Tip force on a rubber hardness gauge has to be set to within 0.08 N from outside, by moving the fixed end of a 3 N/mm spring that pushes back with up to 8.7 N. The part that does this, 3,000 a year, works inside a stem; measured inward from the stem's open end, there is an M5 x 0.5 thread for 6 mm, then a 4.5 mm bore, an M1.6 lock screw entering from the side at 6.5 mm, and the spring's end, 2.9 mm inside and 4.1 mm outside diameter, at 11.8 mm. A dust cap leaves 1.3 mm free beyond the open end.

The setting must be fine and must stay put when locked. On the 0.5 mm pitch one turn changes the force by 0.5 x 3 = 1.5 N, so 0.08 N is 19° of turn, which a hexagon key can manage. The screw is turned from C360 brass, with a 2.5 mm socket in its outer end.

At the nominal setting it lies flush with the stem's end, so it can still come out a little under the cap.

Only the outer 4.3 mm is threaded, more than eight pitches against a load of 8.7 N. The rest is a smooth 4 mm nose, 7 mm long, which reaches the spring through the 4.5 mm bore. The lock screw bears on this nose, so it can't bruise the thread and spoil the next adjustment.

A peg 2.7 mm in diameter and 1 mm long enters the spring with 0.1 mm a side. It keeps the coils central, off the wall of the bore, where they would rub and falsify the force.

CAD program (build123d, mm):

```python
"""Adjuster. z = 0 is the nose's face, where the spring bears, nominally 11.8 mm inside the stem's open end; +z points out of the stem."""

from build123d import *

ADJUSTER_D = 5
ADJUSTER_L = 11.8
NOSE_D, NOSE_L, SOCKET_AF, SOCKET_H, SOCKET_PILOT = 4, 7, 2.5, 2, 2.5
PEG_D = 2.7
PEG_L = 1


def turned(*corners):
    """A body of revolution about z, from the (diameter, z) corners of its section."""
    with BuildPart() as body:
        with BuildSketch(Plane.XZ):
            Polygon(*[(d / 2, z) for d, z in corners], align=None)
        revolve(axis=Axis.Z)
    return body.part


def socket(af):
    """A hexagon socket over its flat-bottomed pilot hole, going in along -z."""
    with BuildPart() as room:
        with BuildSketch():
            RegularPolygon(af / 2, 6, major_radius=False)
        extrude(amount=-SOCKET_H)
        Cylinder(af / 2, SOCKET_PILOT, align=(Align.CENTER, Align.CENTER, Align.MAX))
    return room.part


with BuildPart() as adjuster:
    add(turned((0, -PEG_L), (PEG_D, -PEG_L), (PEG_D, 0), (NOSE_D, 0), (NOSE_D, NOSE_L),
               (ADJUSTER_D, NOSE_L + (ADJUSTER_D - NOSE_D) / 2), (ADJUSTER_D, ADJUSTER_L), (0, ADJUSTER_L)))
    with Locations((0, 0, ADJUSTER_L)):
        add(socket(SOCKET_AF), mode=Mode.SUBTRACT)

result = adjuster.part
```
